Forty steering pins a year are needed for an indoor robot's front forks. The pin stands on a fork crown, whose top face is the datum. The crown is 12 mm thick, with a 12 mm reamed hole and four M5 screws from below on a 32 mm circle, at 45° to the wheel's axle. Above it the pin passes through a gearbox's hollow shaft, 14 mm bore, from 10.5 to 73.5 mm, which turns it with up to 15 N·m through a 5 x 5 x 32 key. At 74.2 mm it must carry a thrust bearing of 10 mm bore. A collar, 10 mm bore, sits at 82.3 to 90.8 mm, locked by an M4 set screw, and keeps the pin from dropping. The wheel's axle is 77.5 mm below the datum; a sill pushes it up with 1400 N and straight back with 904 N. The pin has to slide in from below by hand.

The gearbox's bore fixes the stem at 14 mm, so the material must carry the bending. Where the root radius ends, 10 mm above the crown, the stress is 904 N × 87.5 mm / 268 mm³ = 295 MPa, more in the radius itself. Mild steel would yield. Quenched and tempered 42CrMo4, at about 650 MPa, holds.

The flange is 42 mm across and 7 mm thick, tapped M5, with a 12 mm pilot below. From its top to the hollow shaft there is 3.5 mm, and a 3 mm root radius fills nearly all of it.

The pin is turned. The stem ends in a shoulder at 74.2 mm that carries the thrust bearing, and a 10 mm neck goes on to the collar. All diameters are 0.03 mm under their seats, so the pin slides in by hand. Keyway and set-screw flat are milled on the same side, to be set along the wheel's axle, where the backward push does not bend the stem. Zinc plating, masked at the fits, keeps off rust.

The part in CadQuery (millimetres):

```python
"""Kingpin. z runs up from the floor; the crown's top face, the datum, lies at z = 140."""

import cadquery as cq

LEAD = 0.5  # lead-in chamfer of seats and shaft ends
SLIP = 0.03  # play of a pilot or a shaft in its seat
PRESS = 0.02  # off the keyway's width, so that the key is pressed in

MEMBER_T = 12
MEMBER_Z = 210
MEMBER_TOP = MEMBER_Z + MEMBER_T
GEARBOX_H = 56
GEARBOX_Z = MEMBER_Z - GEARBOX_H / 2
SPIGOT_H = 4
KING_D = 14
KING_KEY = (5, 5, 32)
KING_ROOT_R = 3
KING_BEARING = (10, 24, 5.75)
SPIGOT_PLAY = 0.2
KING_SEAT_Z = MEMBER_Z + SPIGOT_H + SPIGOT_PLAY
COLLAR_H = 8.5
COLLAR_GAP = 0.3
ANGLE_RING = (22, 2)  # bore and height of the steering encoder's magnet, on the collar
COLLAR_LOW = MEMBER_TOP + COLLAR_GAP
KING_TOP = COLLAR_LOW + COLLAR_H
COLLAR_STEP = KING_TOP - ANGLE_RING[1]
COLLAR_MID = (COLLAR_LOW + COLLAR_STEP) / 2
KING_FLAT, KING_FLAT_L = 4, 7  # for the collar's set screw
KING_FLANGE_D, KING_FLANGE_T, KING_PILOT, KING_PILOT_L = 42, 7, 12, 6
KING_SCREW_D, KING_SCREW_CIRCLE = 5, 32  # threads are plain, at their major diameter
CROWN_TOP = 140


def kingpin_profile():
    """Nothing is pressed on it: it slides up through the gearbox and the thrust bearing."""
    pilot, stem, neck = (KING_PILOT - SLIP) / 2, (KING_D - SLIP) / 2, (KING_BEARING[0] - SLIP) / 2
    flange, flange_top = KING_FLANGE_D / 2, CROWN_TOP + KING_FLANGE_T
    foot = CROWN_TOP - KING_PILOT_L
    return (
        cq.Workplane("XZ")
        .moveTo(0, foot)
        .lineTo(pilot - LEAD, foot)
        .lineTo(pilot, foot + LEAD)
        .lineTo(pilot, CROWN_TOP)
        .lineTo(flange - LEAD, CROWN_TOP)
        .lineTo(flange, CROWN_TOP + LEAD)
        .lineTo(flange, flange_top - LEAD)
        .lineTo(flange - LEAD, flange_top)
        .lineTo(stem + KING_ROOT_R, flange_top)
        .tangentArcPoint((stem, flange_top + KING_ROOT_R), relative=False)
        .lineTo(stem, KING_SEAT_Z - 0.3)
        .lineTo(stem - 0.3, KING_SEAT_Z)
        .lineTo(neck, KING_SEAT_Z)
        .lineTo(neck, KING_TOP - LEAD)
        .lineTo(neck - LEAD, KING_TOP)
        .lineTo(0, KING_TOP)
        .close()
    )


KING_KEYWAY, KING_KEY_X = (KING_KEY[2], KING_KEY[0] - PRESS), -(KING_D / 2 - 3)  # DIN 6885, P9, and its floor

pin = kingpin_profile().revolve(360, (0, 0), (0, 1))

keyway = (
    cq.Workplane("YZ", origin=(KING_KEY_X, 0, GEARBOX_Z))
    .slot2D(*KING_KEYWAY, angle=90)
    .extrude(-KING_D)
)
flat = (
    cq.Workplane("YZ", origin=(-KING_FLAT, 0, COLLAR_MID))
    .rect(KING_D, KING_FLAT_L)
    .extrude(-KING_D)
)
screws = (
    cq.Workplane("XY", origin=(0, 0, CROWN_TOP))
    .polarArray(KING_SCREW_CIRCLE / 2, 45, 360, 4)
    .circle(KING_SCREW_D / 2)
    .extrude(KING_FLANGE_T)
)

result = pin.cut(keyway).cut(flat).cut(screws)
```
